Between a drone's body and each landing skid runs one strut, leaning 30° from upright. Measure along it from the skid's axis.

At the bottom, a two-piece T fitting clamps an 18 mm round from 12 to 44 mm. Each half has a key 3 mm wide, 12 mm long and 1.5 mm high, centred at 26 mm, on the sides facing toward and away from the craft. The keys have to stop the skid from turning and from dropping off.

At the top, a bracket with an 18.1 mm bore takes the strut from its mouth at 364 mm to a seat at 398 mm. A 5 mm quick-release pin crosses at 380 mm, parallel to the skid. The user pulls the leg out here for packing, many times over.

A hard landing puts 200 N straight up on the middle of one skid. Weight counts. 400 struts a year.

The strut bends most at the bracket's mouth, where the skid's force has a lever of 364 x sin 30° = 182 mm, so the moment is 36 N m. An 18 x 1 mm tube has 215 mm³ of section modulus and sees 169 MPa. 6061-T6 would leave a factor of only about 1.5 to yield. 7075-T6 leaves nearly 3 and weighs 58 g, only 2 g more, so I take that.

Sawn length is 386 mm, from seat to seat. The pin hole is 5.1 mm, 18 mm from the top end. It runs parallel to the skid, so it lies where landing causes no bending stress.

Near the bottom, a slot 3.2 mm wide and 12.2 mm long goes through both walls, centred 14 mm from the end. It is closed at both ends, so the keys hold the skid on as well as square. The moment there is small, and the slots cost no useful strength.

The user handles the top end and slides it into a bore with only 0.1 mm of play each time the leg is packed. Edges left sharp from saw and drill would cut fingers and score the bore, so that end has its edges broken by 0.3 mm, inside and out, and the pin hole's outer rims likewise.

CAD program (build123d, mm):

```python
"""Strut, lying along x from its bottom end, which is 12 mm up from the skid's axis; y is parallel to the skid."""

from build123d import *

LEG_L = 410
LEG_D = 18
LEG_WALL = 1
BOSS_SEAT = 12
BOSS_CROSS = 30
LEG_PIN_HOLE = 5.1
TEE_SEAT = 12
TEE_KEY_W = 3
TEE_KEY_L = 12
TEE_KEY_AT = 14
KEY_HOLE = 3.2
EDGE_BREAK = 0.3


def side_plane(y=0):
    """A plane across the leg pin, with x along the strut; its normal is -y."""
    return Plane.XZ.offset(-y)


STRUT_L = LEG_L - BOSS_SEAT - TEE_SEAT
STRUT_CROSS_AT = STRUT_L + BOSS_SEAT - BOSS_CROSS


def key_slot():
    """Closed at both ends, so that the keys of the T fitting hold the skid on as well as square."""
    with BuildSketch() as slot:
        with Locations((TEE_KEY_AT, 0)):
            SlotCenterToCenter(TEE_KEY_L - TEE_KEY_W, KEY_HOLE)
    return slot.sketch


with BuildPart() as strut:
    with BuildSketch(Plane.YZ * Rot(0, 0, 45)):  # turns the model's seam line clear of the holes
        Circle(LEG_D / 2)
        Circle(LEG_D / 2 - LEG_WALL, mode=Mode.SUBTRACT)
    extrude(amount=STRUT_L)
    with Locations(side_plane() * Pos(STRUT_CROSS_AT, 0)):
        Hole(LEG_PIN_HOLE / 2)
    extrude(key_slot(), LEG_D, both=True, mode=Mode.SUBTRACT)
    chamfer(strut.faces().sort_by(Axis.X)[-1].edges(), EDGE_BREAK)  # the top end is handled at every packing
    outside = max(strut.faces(), key=lambda f: f.area)
    chamfer([e for e in outside.edges() if abs(e.center().X - STRUT_CROSS_AT) < LEG_PIN_HOLE], EDGE_BREAK)  # the pin hole's outer rims

result = strut.part
```
